Each arm of a six-rotor drone is a 22 mm tube, gripped at its root between two plates 30 mm apart. This part is the lower half of the inboard grip. Take as datum the point on the bottom plate midway between two M3 screws, which come up 14.5 mm to either side of the arm. There the tube's axis is 14.1 mm above the plate, rising outward at 4 degrees. A 3 × 6 mm dowel stands 1 mm outboard of the datum, 1.5 mm deep in the plate, and must reach through the tube's 1 mm wall to fix its roll and reach. The screws pull down a separate upper half, which must fit only one way round. A window in the plate begins 5 mm outboard. Full thrust presses the tube down with 520 N. Yearly need: 1,200.

Since the tube is located here as well as held, the seat and the dowel hole belong in one solid piece. I mill it from 6061 and anodise it. The body is 8 mm thick along the arm, which stays clear of the window, and 37 mm long with round ends about the screws.

The seat is a 22 mm trough tilted 4 degrees, with at least 2.7 mm of metal under it. Between the trough and each 3.4 mm screw hole at least 1.8 mm remains. The dowel is a press fit in a 2.98 mm hole and stands about 1.4 mm above the seat, enough to pass the tube's wall. Because it is off centre, a cradle turned back to front won't find its hole in the plate.

The top is stepped: 13.5 mm high on one side of the tube and 9.5 mm on the other. An upper half with the opposite step closes only the right way round.

CAD program (build123d, mm):

```python
"""Inner cradle."""

import math
from functools import cache
from build123d import *

SIDES = (1, -1)


def sin(degrees):
    return math.sin(math.radians(degrees))


def cos(degrees):
    return math.cos(math.radians(degrees))


def tan(degrees):
    return math.tan(math.radians(degrees))


M3_CLEAR = 3.4
DIHEDRAL = 4
BAY_H = 30
TUBE_D = 22
CLAMP_AT = (79, 106)
CLAMP_T, CLAMP_PITCH = 8, 29
CLAMP_SHORT = 13.5
CLAMP_STEP = 4  # on one side the split lies lower, so that a cap closes only the right way round
SEAT_RISE = (CLAMP_AT[1] - CLAMP_AT[0]) / 2 * tan(DIHEDRAL)
LOW_SEAT = (CLAMP_SHORT, BAY_H / 2 - SEAT_RISE)
ARM_PIN_D = 3
ARM_PIN_SEAT = ARM_PIN_D - 0.02
INNER_PIN = (1, 0)


def bores(points, diameter):
    """Holes through a flat sketch."""
    with Locations(*points):
        Circle(diameter / 2, mode=Mode.SUBTRACT)


def clamp_half(height, seat_z, pin=None):
    """Half a root clamp, standing on its plate: a cradle if it has a pin, else a cap. The seat rises along x with the arm.
    Screws from below draw the tapped cap down, so the arm stays clamped when the top plate is off."""
    low, high = (height - CLAMP_STEP, height) if pin else (height, height + CLAMP_STEP)
    with BuildPart() as half:
        with BuildSketch():
            SlotCenterToCenter(CLAMP_PITCH, CLAMP_T, rotation=90)
            bores([(0, i * CLAMP_PITCH / 2) for i in SIDES], M3_CLEAR if pin else 3)
            if pin:
                bores([pin], ARM_PIN_SEAT)
        extrude(amount=high)
        with Locations((0, 0, low)):
            Box(CLAMP_T, CLAMP_PITCH, CLAMP_STEP, align=(Align.CENTER, Align.MAX if pin else Align.MIN, Align.MIN), mode=Mode.SUBTRACT)
        with BuildSketch(Plane((0, 0, seat_z), (0, 1, 0), (cos(DIHEDRAL), 0, sin(DIHEDRAL)))):
            SlotCenterPoint((0, TUBE_D / 2), (0, 0), TUBE_D)
        extrude(amount=CLAMP_T, both=True, mode=Mode.SUBTRACT)
    return half.part


@cache
def make_inner_cradle():
    return clamp_half(*LOW_SEAT, INNER_PIN)


result = make_inner_cradle()
```
